A column of varistor blocks is pressed by springs while wet glass and epoxy are wound round it. Something must keep the resin from gripping the blocks, or they can't follow the springs later.

- Column: 42 mm across, 240.6 mm long. Datum is its lower end.
- Below it: a 3 mm pressure plate, then a 0.5 mm gap that must stay clear, then the lower electrode from -3.5 mm.
- Above it: a 5 mm spacer, then the upper electrode from 245.6 mm.
- The resin must bond to both electrodes near their grooves, which start at -22.6 and 263.6 mm.
- The winding is 47 mm outside; thickness taken here weakens it.
- It must withstand the resin's cure, and gas from a failed block must burst it easily.
- 6,000 sets a year.

Polyester film does this with almost no thickness. It is wound tight on the pressed column with its siliconised side inward, then shrunk on with hot air. At 0.1 mm it takes little from the glass wall and gives gas little to break.

The length matters more than the thickness. I run it 12 mm past each end of the column. At the bottom it covers the plate and the 0.5 mm gap and laps 8.5 mm onto the electrode, so resin can't creep in and lock the plate. At the top it covers the spacer and laps the electrode by 7 mm.

It stops there on purpose. More than 10 mm of bare electrode remains before each groove, where the resin can bond. A film reaching over the grooves would spoil that grip.

CAD program (OpenSCAD, mm):

```openscad
// Slip film. Polyester film, siliconised inside. It keeps resin out of the joints and the plate's gap, so the stack follows its springs.
// Z points up, as in the brief, but z = 0 lies 309.6 mm above the column's lower end.

$fn = 96;

block_d = 42;
block_h = 24;
blocks = 10;  // 3 kV a block, with metallised faces
disc_t = 0.3;
spacer_h = 5;  // picked from 1 to 9 in steps of 0.25, to bring each pressed core to length
core_top_z = -30;
upper_electrode_h = 34;
film_t = 0.1;
film_lap = 12;  // the film runs past each end of the stack, onto the electrodes
stack_h = blocks * block_h + 2 * disc_t;
stack_top_z = core_top_z - upper_electrode_h - spacer_h;
stack_bottom_z = stack_top_z - stack_h;
eps = 0.01;

module washer(bore, d, height) {
    difference() {
        cylinder(d = d, h = height);
        translate([0, 0, -eps])
            cylinder(d = bore, h = height + 2 * eps);
    }
}

translate([0, 0, stack_bottom_z - film_lap])
    washer(block_d, block_d + 2 * film_t, stack_h + 2 * film_lap);
```
